Ten spring contacts in a robot flange need guiding and a cover, and the circuit board above them needs holding. One part should do all three. Heights are from the tool face, x and y from the flange axis.

It goes into a cavity, 26 x 31 mm with R6 corners, open at the tool face. The board's underside is at 10.6 mm, and it must be pressed up against a shoulder. Small components hang under it. The contacts are soldered there too: barrels 1.85 mm across that end at 3.8 mm, in two rows at x = ±2, five to a row at 3 mm pitch, centred on y = 0. Thinner plungers come out of them.

Two M2 x 14 socket screws pass up at (3, ±12.5) into threads that start at 12.2 mm. A docked tool's contact pads rise to 2.6 mm and push up with 6 N in all. No gap to the electronics may pass a 1 mm wire. We build 1,500 a year.

Ten accurate holes in a thin insulating tray, 1,500 times a year, justify a small mould. PBT with 30% glass is stiff, insulates well and keeps its size.

The tray's floor starts at 3.2 mm, 0.6 mm clear of the tool's pads, and its rim ends at 10.6 mm, where it presses on the board's edge. The floor is 1.5 mm thick, so each barrel enters it by 0.9 mm and is guided near its tip. The holes are 2.25 mm, 0.2 mm clear all round, with a small lead-in above, because ten soldered barrels must find them at once.

Two 5 mm bosses take the screws' clamping force straight up to the board, so the floor isn't bent. The hollow between leaves room for the components.

Outside, 0.15 mm of play a side fits the cavity and keeps wires out. Walls are about 1.5 mm thick with 1° of draft, and the mould parts at the flat tool-side face.

The model, in CadQuery:

```python
"""Contact carrier. A tray that closes the cavity, guides the contacts and presses the board on its shoulder.

The model's z = 0 is the underside of the tray's floor, which sits 3.2 mm above the tool face.
"""

import cadquery as cq

LEAD_IN = 0.3
CAVITY_W, CAVITY_L, CAVITY_CORNER = 26, 31, 6
BOARD_Z = 10.6
BOARD_SCREWS = [(3, 12.5), (3, -12.5)]  # off centre, so that the board fits one way only
BOARD_HOLE_D = 2.2
CARRIER_Z, CARRIER_WALL, CARRIER_PLAY, CARRIER_BOSS_D, CARRIER_DRAFT = 3.2, 1.5, 0.15, 5, 1
CONTACT_PITCH, CONTACT_ROW = 3, 2
BARREL_HOLE_D = 2.25
CONTACT_NETS = {
    -CONTACT_ROW: ("COMMAND_2", "COMMAND_1", "FEEDBACK", "DATA_B", "DATA_A"),
    CONTACT_ROW: ("GND", "TOOL_24V", "TOOL_24V", "PRESENCE", "GND"),
}
CONTACTS = [(x, (2 - k) * CONTACT_PITCH, net) for x, nets in CONTACT_NETS.items() for k, net in enumerate(nets)]


def cavity_outline(play=0):
    return (
        cq.Sketch()
        .rect(CAVITY_W - 2 * play, CAVITY_L - 2 * play)
        .vertices()
        .fillet(CAVITY_CORNER - play)
        .reset()
    )


height = BOARD_Z - CARRIER_Z
screw_x = BOARD_SCREWS[0][0]

# the corners where the screw bosses meet the end walls are rounded
hollow = (
    cavity_outline(CARRIER_PLAY + CARRIER_WALL)
    .push(BOARD_SCREWS)
    .circle(CARRIER_BOSS_D / 2, mode="s")
    .reset()
    .clean()
    .vertices(
        cq.selectors.BoxSelector(
            (screw_x - CARRIER_BOSS_D / 2, -CAVITY_L / 2, -1),
            (screw_x + CARRIER_BOSS_D / 2, CAVITY_L / 2, 1),
        )
    )
    .fillet(CARRIER_WALL / 2)
    .reset()
)

carrier = (
    cq.Workplane("XY")
    .placeSketch(cavity_outline(CARRIER_PLAY))
    .extrude(height, taper=CARRIER_DRAFT)
    .faces(">Z")
    .workplane(origin=(0, 0, height))
    .placeSketch(hollow)
    .cutBlind(-(height - CARRIER_WALL), taper=CARRIER_DRAFT)
)
carrier = carrier.faces("<Z[1]").edges().fillet(CARRIER_WALL / 3)
carrier = (
    carrier.faces(">Z")
    .workplane(origin=(0, 0, height))
    .pushPoints(BOARD_SCREWS)
    .hole(BOARD_HOLE_D)
)
carrier = (
    carrier.copyWorkplane(cq.Workplane("XY", origin=(0, 0, CARRIER_WALL)))
    .pushPoints([(x, y) for x, y, _ in CONTACTS])
    .cskHole(BARREL_HOLE_D, BARREL_HOLE_D + LEAD_IN, 90)
)

result = carrier
```
